This removable panel carries the controls of a milling-table power feed, closes a 53×94 mm opening centred at y 10.5 against coolant and chips, and insulates 110 V parts; 5,000 a year. From the direction knob's axis, y up, z 0 at the panel's back, the housing has M3 holes at (±31,−35) and (±31,39), and a 1 mm foam gasket squeezes to 0.7 mm; a 51×92 mm board lies at z −26.75 with holes for 2.9 mm tapping screws at (±20,−12) and (±20,22). M6 toggles sit at (9,33) and (−17,33), an M10 breaker at (16,43), reaching z 9.3, an M7 lamp at (−12,43) and a 6 mm potentiometer spindle at (−18,−28); the knob's 11 mm spindle is held at 0 and ±30° by its 4 mm ball, pressed at 13.5 N, 11.5 mm above the axis, and its 35 mm disc, z −9 to −11.5, has a 100° notch down to radius 14.6 mm, centred on +x when the knob is at 0, and must stop at ±30° against 2 N m.

Four bought controls, two spindles, a detent, a stop and the board all need seats on one part, which makes it an injection moulding; flame-retardant ABS insulates the 110 V parts. The 72 × 102.5 mm flange overlaps the opening by 4 mm or more, though along the top the hollow behind the hood leaves it only 2.4 mm of the gasket to press on, which ends 0.5 mm inside the flange's edge, and 0.7 mm feet beside the screws stop them crushing the gasket further. Most controls sit in a sunk tray with a 2.5 mm floor, under a hood that reaches past the breaker's button and is hollow behind to keep its walls even. The ball drops into three cones that touch, so it cannot rest between them; they are 2.1 mm deep, and a 1.3 mm pad behind the floor leaves 1.7 mm under their points. At the stop, 2 N m on 16.2 mm radius is 123 N, which bends the 11 mm long block to about 10 MPa. Four hollow posts carry the board, so it comes out with the panel.

The model, in CadQuery:

```python
"""Control panel."""

from math import copysign, cos, radians, sin, tan
import cadquery as cq

PANEL_W = 72
PANEL_Y = (-40.5, 62)
PANEL_T = 2.5
TRAY_W, TRAY_Y, TRAY_BACK = 52, (-18, 52), -5.5
GASKET_GAP = 0.7
TRAY_FLOOR = TRAY_BACK + PANEL_T
PANEL_SCREWS = [(x, y) for y in (-35, 39) for x in (-31, 31)]
POWER_AT = (9, 33)
BREAKER_AT = (16, 43)
BREAKER_BUSH = (10, 13)
JOG_AT, LAMP_AT, SPEED_AT = (-17, POWER_AT[1]), (-12, 43), (-18, -28)
THROW = 30
SPINDLE_D = 11
CAM_Z = -9
CAM_T = 2.5
CAM_R = 17.5
STOP_R = 15
STOP_ARC = 40
DETENT_R = 11.5
DETENT_FLANK = 35
DIMPLE_R = DETENT_R * sin(radians(THROW / 2))  # the three cones meet in crests, so the knob rests nowhere between
DETENT_DEPTH = DIMPLE_R * tan(radians(DETENT_FLANK))
BOARD_Z = -26.75
POSTS = [(x, y) for x in (-20, 20) for y in (-12, 22)]


def polar(radius, angle):
    return radius * cos(radians(angle)), radius * sin(radians(angle))


def turned(*points):
    """The (radius, z) section revolved about z."""
    return cq.Workplane("XZ").polyline(points).close().revolve(360, (0, 0, 0), (0, 1, 0))


def drafted(d, start, end, angle):
    """A round boss or core, d across at z = start, that narrows toward z = end."""
    return turned((0, start), (d / 2, start), (d / 2 - abs(end - start) * tan(radians(angle)), end), (0, end))


def tapered(width, low, high, r, start, end, angle=2):
    """A rounded rectangle drawn from z = start to z = end, its walls leaning in by the draft angle."""
    plan = cq.Sketch().rect(width, high - low).vertices().fillet(r)
    return (
        cq.Workplane("XY", origin=(0, (low + high) / 2, start))
        .placeSketch(plan)
        .extrude(end - start, taper=angle)
    )


def sector(inner, outer, arc, start, end, angle):
    """A part of a ring, with its middle on +x, its walls leaning in toward z = end."""
    lean = abs(end - start) * tan(radians(angle))
    ring = turned((inner, start), (outer, start), (outer - lean, end), (inner + lean, end))
    wedge = (
        cq.Workplane("XY", origin=(0, 0, start))
        .polyline([(0, 0), *[polar(2 * outer, a) for a in (-arc / 2, 0, arc / 2)]])
        .close()
        .extrude(end - start, taper=angle)
    )
    # the half turn keeps the ring's seam out of the sector
    return ring.rotate((0, 0, 0), (0, 0, 1), 180).intersect(wedge)


def tray(inset, start, end):
    return tapered(TRAY_W - 2 * inset, TRAY_Y[0] + inset, TRAY_Y[1] - inset, 4 - inset, start, end)


def hood(*levels):
    """A loft through rectangles (z, width, lower edge, upper edge)."""
    body = cq.Workplane("XY")
    for z, width, low, high in levels:
        level = cq.Workplane("XY", origin=(0, (low + high) / 2, z))
        body = body.copyWorkplane(level).rect(width, high - low)
    return body.loft(ruled=True)


low, top = PANEL_Y
panel = (
    tapered(PANEL_W, low, top, 2, 0, PANEL_T)
    .union(hood((PANEL_T, PANEL_W - 4, top - 16.5, top - 0.5), (12.5, PANEL_W - 6, top - 9.8, top - 7.2)))
    .cut(hood((PANEL_T, PANEL_W - 10, top - 20, top - 11.5), (13, PANEL_W - 9, top - 20, top - 10.5)))
    .cut(hood((0, PANEL_W - 9, top - 9.3, top - 2.9), (PANEL_T, PANEL_W - 9.2, top - 9.2, top - 3), (9, PANEL_W - 10, top - 8.8, top - 7.6)))
    .union(tray(0, 0, TRAY_BACK))
    .cut(tray(2.2, PANEL_T, TRAY_FLOOR))
    .union(drafted(SPINDLE_D + 5, TRAY_BACK, CAM_Z, 2))
)

# backs the dimples
backing = sector(DETENT_R - 2.5, DETENT_R + 2.5, 3 * THROW, TRAY_BACK, TRAY_BACK - 1.3, 10)
panel = panel.union(backing.rotate((0, 0, 0), (0, 0, 1), 90))

# steadies the potentiometer's spindle
panel = panel.union(drafted(10, 0, TRAY_BACK, 2).translate((*SPEED_AT, 0)))
panel = panel.cut(drafted(6.3, TRAY_BACK, PANEL_T, -0.6).translate((*SPEED_AT, 0)))

# feet that set the gasket's squeeze
feet = (
    cq.Workplane("XY", origin=(0, 0, -GASKET_GAP))
    .pushPoints([(x + copysign(3.2, x), y) for x, y in PANEL_SCREWS])
    .box(2.4, 3, GASKET_GAP, centered=(True, True, False))
)
panel = panel.union(feet)

# stops the cam
panel = panel.union(sector(STOP_R, CAM_R + 0.1, STOP_ARC + 0.4, TRAY_BACK, CAM_Z - CAM_T, 0.6))

for x, y in POSTS:
    panel = panel.union(drafted(6.4, TRAY_BACK, BOARD_Z, 0.6).translate((x, y, 0)))
    panel = panel.cut(drafted(2.4, BOARD_Z, TRAY_BACK - 0.5, 0.5).translate((x, y, 0)))

front = cq.Workplane("XY", origin=(0, 0, PANEL_T))
for places, d in (([(0, 0)], SPINDLE_D + 0.25), ([POWER_AT, JOG_AT], 6.2), ([BREAKER_AT], BREAKER_BUSH[0] + 0.3), ([LAMP_AT], 7.3)):
    panel = panel.copyWorkplane(front).pushPoints(places).hole(d)

dimple = turned((0, -DETENT_DEPTH), (2 * DIMPLE_R, DETENT_DEPTH), (0, DETENT_DEPTH))
for a in (-THROW, 0, THROW):  # greased
    panel = panel.cut(dimple.translate((*polar(DETENT_R, 90 + a), TRAY_FLOOR)))

panel = panel.copyWorkplane(front).pushPoints(PANEL_SCREWS).cskHole(3.4, 6.72, 90)

result = panel
```
